This is the door side of a palletizer's control cabinet. The wall closes the left side, carries the door and holds the cabinet down on its steel deck.

Measure heights from the deck, and lengths from the robot's vertical axis, minus toward the operator. The outer face stands 205 mm left of the axis. The neighbouring 2 mm skins run up the front at −775 to a height of 920, slope back at 55° to 1,230, run level to −260, step down to 1,180 and end at +290. Their front bends are 18 mm outside.

The deck has M8 threads 223 mm left of the axis, at −748, −240, 10 and 265. A door of 440 × 850 mm and about 5 kg is centred at −500, 460 high. Electrical units must come out through it; they fill −695 to −334, from 62 to 858 high. The cabinet is lowered over a column, then fastened from outside. Indoor use, 300 a year.

One sheet of 2 mm DC01 does all three jobs. The laser cuts the outline to follow the skins, so their edges can be welded and dressed flush, and cuts the door's opening and the screw holes in the same pass.

The opening is 396 × 806 mm with 10 mm corners. It clears the electrical units by 3 mm or more on every side, and the door laps it by 22 mm all round. In front of it 77 mm of sheet remains, and behind it there is room to weld on the hinges.

The foot is the only fold. It turns outward by 32 mm, because the cabinet is fastened from outside once it stands over the column. Its four 9 mm holes lie 18 mm from the wall, which leaves room for an M8 button head and its key. White powder coat goes on after welding.

The model, in build123d:

```python
"""Left wall. The right wall (way 1) carries the backplate and the pendant; the left one has the door's opening.
Here z counts from the floor; the deck's top lies at 200."""

import math
from dataclasses import dataclass
from build123d import *

DECK_TOP = 200
CAB_W, CAB_T, CAB_BEND, CAB_FRONT, CAB_KNEE, CAB_TOP, CAB_SLOPE, CAB_FLANGE = 410, 2, 2, -775, 1120, 1430, 55, 32
CAB_STEP, CAB_LOW, CAB_REAR = -260, 1380, 290  # the lower rear section round the column
CAB_ROUND = 16  # of the console's knee, brow and back; the upright edges are dressed welds and less round
CAB_BROW = CAB_FRONT + (CAB_TOP - CAB_KNEE) / math.tan(math.radians(CAB_SLOPE))
CAB_SCREW_X, CAB_SCREW_Y = CAB_W / 2 + 18, (-748, -240, 10, 265)
PANEL_HOLE = 22.3
DOOR_Y = -500
DOOR_Z = 660
DOOR_W = 440
DOOR_H = 850
DOOR_LAP = 22
PLATE_Y = -520
PLATE_T = 4
PLATE_POST = 16
PLATE_SCREWS = [(u, v) for u in (-195, 195) for v in (-415, 415)]
HOLDER_Y = -150
HOLDER_Z = 760
HOLDER_H = 290
HOLDER_SCREW_X = 60
PENDANT_SOCKET_Y, RELEASE_Y, SIDE_PANEL_Z = -400, -600, 1130  # the pendant's socket and the brake release button in the right wall
THREADS = {3: (0.5, 3.4, 5.5, 6, 2.5), 4: (0.7, 4.5, 7, 8, 3), 5: (0.8, 5.5, 8.5, 10, 4), 6: (1, 6.6, 10, 11, 5), 8: (1.25, 9, 13, 14, 6),
           10: (1.5, 11, 16, 17, 8), 12: (1.75, 13.5, 18, 20, 10), 16: (2, 17.5, 24, 26, 14), 20: (2.5, 22, 30, 33, 17)}
CLINCH_HOLE, POST_HOLE = 6.4, 8.7  # self-clinching nut M5 and standoff M6
CUT = Mode.SUBTRACT
X, Y, Z = Vector(1, 0, 0), Vector(0, 1, 0), Vector(0, 0, 1)


def frame(origin, z, x):
    return Plane(origin, x_dir=x, z_dir=z).location


def section(points, plane=Plane.XZ):
    """A sketch of the closed outline through points: (u, v), or (u, v, radius) at a rounded corner."""
    with BuildSketch(plane) as sketch:
        Polygon(*[p[:2] for p in points], align=None)
        for u, v, radius in [p for p in points if len(p) == 3]:
            fillet(sketch.vertices().sort_by_distance((u, v, 0))[0], radius)
    return sketch.sketch


def strip(path, t, bend, plane):
    """Section of a bent sheet of thickness t that lies to the left of path; bend is the inner radius."""
    points = [Vector(p) for p in path]
    ways = [(b - a).normalized() for a, b in zip(points, points[1:])]
    near, far = [], []
    for point, before, after in zip(points, [ways[0], *ways], [*ways, ways[-1]]):
        other = point + Z.cross(before + after) * (t / (1 + before.dot(after)))
        turn = before.cross(after).Z
        radii = [(), ()] if abs(turn) < 1e-9 else [(bend + t,), (bend,)] if turn > 0 else [(bend,), (bend + t,)]
        near.append((point.X, point.Y, *radii[0]))
        far.append((other.X, other.Y, *radii[1]))
    return section(near + far[::-1], plane)


def on(place, others):
    """Places or (x, y) points, as they lie in the frame of place."""
    return [place * (p if isinstance(p, Location) else Pos(*p)) for p in others]


@dataclass
class Holes:
    """Like holes, each entering at a place whose z points out of the work."""
    places: list
    d: float
    depth: float
    tapped: bool = False
    blind: bool = False
    reamed: bool = False
    sink: float = 0  # countersink, across
    well: tuple = ()  # counterbore: diameter, depth
    fine: float = 0  # pitch of a fine thread

    pitch = property(lambda h: h.fine or THREADS[h.d][0])
    drill_d = property(lambda h: round(h.d - h.pitch + 0.01, 1) if h.tapped else h.d)
    drill_depth = property(lambda h: h.depth + 3 * h.pitch if h.tapped and h.blind else h.depth)
    seats = property(lambda h: [p * Pos(0, 0, -h.well[1] if h.well else (2.24 * h.screw - h.sink) / 2 if h.sink else 0) for p in h.places])
    screw = property(lambda h: max(d for d in THREADS if d < h.d))  # the thread that passes a clearance hole

    def outline(self):
        r, core = self.d / 2, self.drill_d / 2
        mouth = [(self.well[0] / 2, 0.3), (self.well[0] / 2, -self.well[1]), (r, -self.well[1])] if self.well else [(self.sink / 2 + 0.3, 0.3), (r, r - self.sink / 2)] if self.sink else [(r, 0.3)]
        pilot = [(core, -self.depth), (core, -self.drill_depth)] if self.tapped and self.blind else []
        return [(0, 0.3), *mouth, (r, -self.depth), *pilot, (0, -self.drill_depth - 0.6 * core * self.blind)]


def passed(places, thread, depth, sunk=None, well=0):
    """Clearance holes; sunk: a countersunk head lies so far below the face; well: depth of a counterbore."""
    return Holes(places, THREADS[thread][1], depth, sink=0 if sunk is None else 2.24 * thread + 2 * sunk, well=(THREADS[thread][3], well) if well else ())


def drill(*patterns):
    """Cuts the holes into the piece that is being built."""
    for holes in patterns:
        with BuildPart(mode=Mode.PRIVATE) as tool:
            revolve(section(holes.outline()), Axis.Z)
        with Locations(*holes.places):
            add(tool.part, mode=CUT)


FRONT_PATH = [(CAB_STEP, CAB_LOW), (CAB_STEP, CAB_TOP), (CAB_BROW, CAB_TOP), (CAB_FRONT, CAB_KNEE), (CAB_FRONT, DECK_TOP + 2 * CAB_T)]
REAR_PATH = [(CAB_REAR, DECK_TOP + 2 * CAB_T), (CAB_REAR, CAB_LOW), (CAB_STEP, CAB_LOW)]
BACKPLATE, RIGHT_WALL = frame((CAB_W / 2 - PLATE_POST - PLATE_T, PLATE_Y, DOOR_Z), -X, -Y), frame((CAB_W / 2, 0, 0), X, Y)
HOLDER, PENDANT_SOCKET, RELEASE = on(RIGHT_WALL, [(HOLDER_Y, HOLDER_Z), (PENDANT_SOCKET_Y, SIDE_PANEL_Z), (RELEASE_Y, SIDE_PANEL_Z)])
HOLDER_SCREWS = [(-HOLDER_SCREW_X, HOLDER_H - 15), (HOLDER_SCREW_X, HOLDER_H - 15)]
way = -1

outer = way * CAB_W / 2
outline = [FRONT_PATH[-1], REAR_PATH[0], (*REAR_PATH[1], CAB_BEND + CAB_T), FRONT_PATH[0], *[(*p, CAB_ROUND + CAB_T) for p in FRONT_PATH[1:-1]]]
foot = [(outer - way * CAB_T, DECK_TOP + 20), (outer - way * CAB_T, DECK_TOP), (outer + way * CAB_FLANGE, DECK_TOP)]
with BuildPart() as piece:
    extrude(section(outline, Plane.YZ.offset(outer)), CAB_T, dir=-way * X)
    extrude(strip(foot[::way], CAB_T, CAB_BEND, Plane.XZ.offset(-CAB_FRONT)), CAB_REAR - CAB_FRONT, dir=Y)
    drill(passed([Pos(way * CAB_SCREW_X, y, DECK_TOP + CAB_T) for y in CAB_SCREW_Y], 8, CAB_T))
    if way > 0:
        drill(Holes(on(BACKPLATE * Pos(0, 0, CAB_T - PLATE_POST - PLATE_T), PLATE_SCREWS), POST_HOLE, CAB_T),
              Holes(on(HOLDER, HOLDER_SCREWS), CLINCH_HOLE, CAB_T), Holes([PENDANT_SOCKET, RELEASE], PANEL_HOLE, CAB_T))
    else:
        with BuildSketch(Plane.YZ.offset(outer)):
            with Locations((DOOR_Y, DOOR_Z)):
                RectangleRounded(DOOR_W - 2 * DOOR_LAP, DOOR_H - 2 * DOOR_LAP, 10)
        extrude(amount=CAB_T, mode=CUT)

result = piece.part
```
